Please design the base plate of a small solar car; 20,000 a year, used dry. Datum: centre line, midway between the axles; x left, y rearward, heights from the plate's top.
- Two 3 mm walls stand on it at x = ±21.5, from y = -70.5 to 57. Each has two feet, 26 mm long and 3 mm deep, at y = -30 and 42.5.
- A 3 mm rail lies against each side at x = ±30, with openings 9.9 x 3 mm at y = ±20.5, level with the plate. A rear opening pushes up with 38 N.
- The motor can, 24.4 mm across, lies crosswise from x = -14 to -26.3, axis at y = 42.5, 11.4 mm up. Carry it and keep it from sliding.
- A 26 mm gear turns at y = 49, 4.5 mm below the top, between x = -10.2 and -7.2, with 0.6 mm side play. Its 6 mm hub needs a stop at x = -11.3 against a 27 N push.
- The wheels reach y = ±64; bumps should land on the plate.

Everything here is an outline in one plane, so the floor is laser-cut from 3 mm MDF, which fills the rails' openings.

It runs from y = -75 to 67, past the wheels at both ends. The wall slots are 25.9 mm long, 0.1 mm tight on the feet. The side tabs are 10 mm long and reach 5.5 mm out, through the rail. With 38 N acting 1.5 mm from the root, a tab bends with 38 x 1.5 / 15 = 3.8 MPa.

The can lies in a window of 12.6 x 8.8 mm. It sinks 0.8 mm, so the long edges square it and the ends stop it from sliding.

A fork 27 mm wide, open at the rear, lets the gear through. Its right edge steps in to x = -11.3 as the hub's stop. Only 2.55 mm of board remains between this edge and the window, which is why the push on the gear has to stay low. Inside corners of the fork have a 2 mm radius.

The part in FreeCAD (millimetres):

```python
"""Floor.

The underside lies on z = 0, so the top, the brief's datum for heights, is at z = 3.
FLOOR_TOP, AXLE_Z and MOTOR_Z are heights above the ground.
"""

import math
import FreeCAD as App
import Part
from FreeCAD import Vector

T = 3  # MDF, measured for each batch
TAB_TIGHT = 0.1  # a slot is so much shorter than its tab; a trial cut sets the kerf offset to hold this
WHEELBASE = 98
WHEEL_D = 30
AXLE_Y = WHEELBASE / 2
AXLE_Z = WHEEL_D / 2
AXLE_D = 2  # toy axle wire
AXLE_HOLE = 2.3  # dry bearing in the rail
FLOOR_W = 60
FLOOR_FRONT, FLOOR_REAR = -75, 67
FLOOR_TOP = 19.5
FLOOR_FRONT_R, FLOOR_REAR_R = 5, 4
FORK_W, FORK_R = 27, 2  # opening for the axle gear
FORK_Y = 32  # where the opening ends
CHEEK_X, CHEEK_REAR = -11.3, 53  # the opening's right edge steps in here, and stops the gear's hub
CRADLE_PLAY = 0.15  # at each end of the window that the motor lies in
SIDE_TAB_L, SIDE_TAB_Y, SIDE_TAB_OUT, SIDE_TAB_R = 10, 20.5, 5.5, 1.2
WALL_X = 21.5  # middle of the board
FOOT_L = 26  # tabs into the floor, so long that their corners stand clear of the motor's seat
FOOT_FRONT_Y = -30  # the rear one lies under the motor
MOTOR_D = 24.4
MOTOR_L = 12.3
MOTOR_X, MOTOR_Y = -14, 42.5  # its front face, its axis
MODULE = 0.5
PINION_TEETH, GEAR_TEETH = 17, 51
MESH_PLAY = (AXLE_HOLE - AXLE_D) / 2  # on the centre distance: the body settles so far onto the axle
CENTRES = MODULE * (PINION_TEETH + GEAR_TEETH) / 2 + MESH_PLAY
MOTOR_Z = AXLE_Z + math.sqrt(CENTRES**2 - (AXLE_Y - MOTOR_Y) ** 2)
CRADLE_W = 2 * math.sqrt((MOTOR_D / 2) ** 2 - (MOTOR_Z - FLOOR_TOP) ** 2)  # the can lies on both edges, 0.8 deep in the floor


def corners(shape, *points):
    """The shape's upright edges that stand at these points."""
    return [e for e in shape.Edges
            if any(math.hypot(e.CenterOfMass.x - x, e.CenterOfMass.y - y) < 0.01 for x, y in points)]


def both_sides(*points):
    return [(side * x, y) for x, y in points for side in (1, -1)]


def tab_solid(length, height, lead):
    """A tab that rises from y = 0, with its free corners rounded."""
    tab = Part.makeBox(length, height, T, Vector(-length / 2, 0, 0))
    return tab.makeFillet(lead, corners(tab, *both_sides((length / 2, height))))


def slot_solids(tab_length, y):
    """The two slots by which a plate sits on the walls."""
    length = tab_length - TAB_TIGHT
    return [Part.makeBox(T, length, T, Vector(x - T / 2, y - length / 2, 0))
            for x, y in both_sides((WALL_X, y))]


side_tab = tab_solid(SIDE_TAB_L, SIDE_TAB_OUT, SIDE_TAB_R)
slots = slot_solids(FOOT_L, FOOT_FRONT_Y) + slot_solids(FOOT_L, MOTOR_Y)
prong = FORK_W / 2
fork = [(CHEEK_X, FORK_Y), (prong, FORK_Y), (prong, FLOOR_REAR), (-prong, FLOOR_REAR),
        (-prong, CHEEK_REAR + prong + CHEEK_X), (CHEEK_X, CHEEK_REAR)]

floor = Part.makeBox(FLOOR_W, FLOOR_REAR - FLOOR_FRONT, T, Vector(-FLOOR_W / 2, FLOOR_FRONT, 0))
floor = floor.makeFillet(FLOOR_FRONT_R, corners(floor, *both_sides((FLOOR_W / 2, FLOOR_FRONT))))
floor = floor.makeFillet(FLOOR_REAR_R, corners(floor, *both_sides((FLOOR_W / 2, FLOOR_REAR))))

opening = Part.Face(Part.makePolygon([Vector(x, y, 0) for x, y in fork + fork[:1]]))
floor = floor.cut(opening.extrude(Vector(0, 0, T)))
floor = floor.makeFillet(FORK_R, corners(floor, *fork))

side_tabs = []
for side in (1, -1):
    for y in (SIDE_TAB_Y, -SIDE_TAB_Y):
        place = App.Placement(Vector(side * FLOOR_W / 2, y, 0), App.Rotation(Vector(0, 0, 1), -side * 90))
        side_tabs.append(side_tab.transformed(place.toMatrix()))
floor = floor.multiFuse(side_tabs).removeSplitter()

# cradle for the can of a size 300 motor: its long edges square the can, and its ends keep it from walking out
cradle = Part.makeBox(MOTOR_L + 2 * CRADLE_PLAY, CRADLE_W, T,
                      Vector(MOTOR_X - MOTOR_L - CRADLE_PLAY, MOTOR_Y - CRADLE_W / 2, 0))
for cutter in slots + [cradle]:
    floor = floor.cut(cutter)

result = floor.removeSplitter()
Part.show(result)
```
